The yoke carries four swinging buckets in a laboratory centrifuge at 4,500 rpm. 500 a year.

Datum: rotor axis, and the plane of the swing axes.
- Four swing axes, 116.5 mm out, at 90 degrees. On each, two pins face the bucket, shoulders 63 mm either side of its centreline. Shanks: 18 mm, 23.5 long, 0.03 press, R1.5 fillet at the shoulder; each is secured by a screw and 22 mm washer from behind.
- Each pin is rated for a pull of 44 kN outward, 4.75 mm beyond its shoulder.
- Buckets are 124 mm across. Swung level, their 115 mm necks reach to 76 mm from the axis.
- Below: a hub seats 17.5 mm under the plane, with a 28 mm press spigot 13 long and four M4 screws on a 39 mm circle.
- Above: a 16 mm thrust washer rests 0.65 mm over the plane. A 16 mm nut collar travels above it, under a 26.4 x 2.5 mm cover, its top 17.5 mm over the plane, with three M2.5 screws at radius 10.2. An M8 stud passes through.
- Wiped with detergent and ethanol.

The pins settle the material. At a seat's mouth the pressure is 44,000 / (18 × 20.4) × (1 + 6 × 16.6 / 20.4) = 705 MPa, well above the 500 MPa or so at which 7075-T6 aluminium yields. I take 34CrNiMo6 plate, tempered to 38 HRC, and mill it in that state so that no later heat moves the seats.

The plate is 35 mm thick and symmetrical about the swing plane, so the pull doesn't bend it up or down. Four 11 mm arms pass between the swung necks and split into prongs 24 mm thick, just longer than the shanks. Arm roots have R20. Each seat's mouth has a 1.6 mm chamfer to clear the pin's fillet.

The nut's chamber is 16.85 mm deep and the hub's seat 13.5, which leaves a 4.65 mm web to take the clamp. A funnel in it guides the stud. Four 10 mm holes in the forks hold the plate down for milling. Phosphate and e-coat protect it, with the fits masked.

The model, in build123d:

```python
"""Yoke."""

from math import radians, sqrt, tan
from build123d import *

PLACES = 4
PITCH = {2.5: 0.45, 4: 0.7, 8: 1.25}  # ISO 261 coarse threads
TAP_DRILL = {2.5: 2.05, 4: 3.3, 8: 6.8}
CLEARANCE = {2.5: 2.7, 4: 4.3, 8: 8.5}
YOKE_D, YOKE_T, YOKE_CHAMFER = 320, 35, 0.8
ARM_W, CORE_W, BAY_W, PRONG_W = 11, 57, 126, 24
ROOT_R, TIP_R, HEEL_R = 20, 4, 1.5
NOTCH_AT, NOTCH_R = 133.5, 9
FORK_HOLE_D, FORK_HOLE_AT = 10, 120
SWING_AT = 116.5
SEAT_D = 18
PIN_FILLET = 1.5  # ground with the shank, without a relief
SEAT_CHAMFER = PIN_FILLET + 0.1  # clears the fillet
STUD = 8
NUT_TURNS = 7
COLLAR_T = 4
THRUST_T = 1.6
CHAMBER_D = 16.2
RECESS_D = 26.5
FLANGE_T = 2.5
FLANGE_SCREW = 2.5
FLANGE_THREAD = 4.5
FLANGE_DRILLED = 6
FLANGE_SCREWS = PolarLocations(radius=10.2, count=3, start_angle=75).locations
NUT_LIFT = NUT_TURNS * PITCH[STUD]
NUT_SUNK = FLANGE_T + NUT_LIFT + COLLAR_T
CHAMBER_DEEP = NUT_SUNK + THRUST_T
SPIGOT_D = 28
HUB_SEAT_DEEP = 13.5
FUNNEL_D = 15.5  # leads the M8 stud into its hole
HUB_SCREW = 4
HUB_THREAD = 8.5
HUB_DRILLED = 11
TRACK_R = 19.5
HUB_SCREWS = PolarLocations(TRACK_R, PLACES).locations


def rounded(corners):
    """A face with the corners (x, y) or (x, y, radius)."""
    with BuildSketch() as sketch:
        with BuildLine():
            Polyline([corner[:2] for corner in corners], close=True)
        make_face()
        for x, y, radius in (corner for corner in corners if len(corner) == 3):
            fillet(sketch.vertices().sort_by_distance((x, y, 0))[0], radius)
    face = sketch.face()
    return face if face.normal_at().Z > 0 else -face


def tapped_hole(size, thread, drilled):
    """The room of a blind tapped hole, from z = 0 down."""
    core = TAP_DRILL[size] / 2
    with BuildPart() as hole:
        with BuildSketch(Plane.XZ):
            add(rounded([(0, 0), (size / 2, 0), (size / 2, -thread), (core, -thread), (core, -drilled),
                         (0, -drilled - core * tan(radians(20)))]))
        revolve(axis=Axis.Z)
    return hole.part


def rims(part, diameter):
    """The circular edges of that diameter."""
    return part.edges().filter_by(GeomType.CIRCLE).filter_by(lambda edge: abs(2 * edge.radius - diameter) < 1e-3)


BAYS = PolarLocations(SWING_AT, PLACES, 180 / PLACES).locations
PIN_SEATS = [bay * Pos(0, side * BAY_W / 2) * Rot(side * 90, 0, 0) for bay in BAYS for side in (1, -1)]
FORK_HOLES = PolarLocations(FORK_HOLE_AT, PLACES).locations


def yoke_outline():
    """A disc less four bays for the buckets and four notches between the prongs."""
    arm, far = ARM_W / 2, YOKE_D / 4
    core, bay, notch = (width / sqrt(2) for width in (CORE_W, BAY_W, BAY_W + 2 * PRONG_W))
    bay_side = [(core - arm, arm, ROOT_R), (bay + arm, arm, ROOT_R), (bay + far, far)]
    notch_side = [(NOTCH_AT, NOTCH_AT - notch, NOTCH_R), (notch + far, far)]
    with BuildSketch() as outline:
        Circle(YOKE_D / 2)
        with PolarLocations(0, PLACES):
            add(rounded(bay_side + [(y, x, *r) for x, y, *r in bay_side[::-1]]), mode=Mode.SUBTRACT)
            add(rounded(notch_side + [(x, -y, *r) for x, y, *r in notch_side[::-1]]), mode=Mode.SUBTRACT)
        for line, radius in ((bay, TIP_R), (notch, HEEL_R)):
            ends = [v for v in outline.vertices() if Vector(v).length > YOKE_D / 2 - 1e-3]
            fillet([v for v in ends if abs(abs(abs(v.X) - abs(v.Y)) - line) < 1e-3], radius)
    return outline.face()


with BuildPart() as yoke:
    extrude(yoke_outline(), YOKE_T / 2, both=True)
    with Locations(FORK_HOLES):
        Hole(FORK_HOLE_D / 2)
    chamfer([edge for face in yoke.faces().filter_by(Axis.Z) for edge in face.outer_wire().edges()], YOKE_CHAMFER)
    with Locations(PIN_SEATS):
        Hole(SEAT_D / 2, PRONG_W + 1)
    chamfer(rims(yoke, SEAT_D).sort_by(lambda edge: edge.arc_center.length)[:len(PIN_SEATS)], SEAT_CHAMFER)
    with Locations((0, 0, YOKE_T / 2)):
        Hole(RECESS_D / 2, FLANGE_T)
        Hole(CHAMBER_D / 2, CHAMBER_DEEP)
        with Locations((0, 0, -FLANGE_T)), Locations(FLANGE_SCREWS):
            add(tapped_hole(FLANGE_SCREW, FLANGE_THREAD, FLANGE_DRILLED), mode=Mode.SUBTRACT)
    with Locations(Pos(Z=-YOKE_T / 2) * Rot(X=180)):
        Hole(SPIGOT_D / 2, HUB_SEAT_DEEP)
        with Locations((0, 0, -HUB_SEAT_DEEP)):
            CounterSinkHole(CLEARANCE[STUD] / 2, FUNNEL_D / 2, counter_sink_angle=90)
        with Locations(HUB_SCREWS):
            add(tapped_hole(HUB_SCREW, HUB_THREAD, HUB_DRILLED), mode=Mode.SUBTRACT)
    chamfer(rims(yoke, SPIGOT_D).sort_by(Axis.Z)[0], YOKE_CHAMFER)

result = yoke.part
```
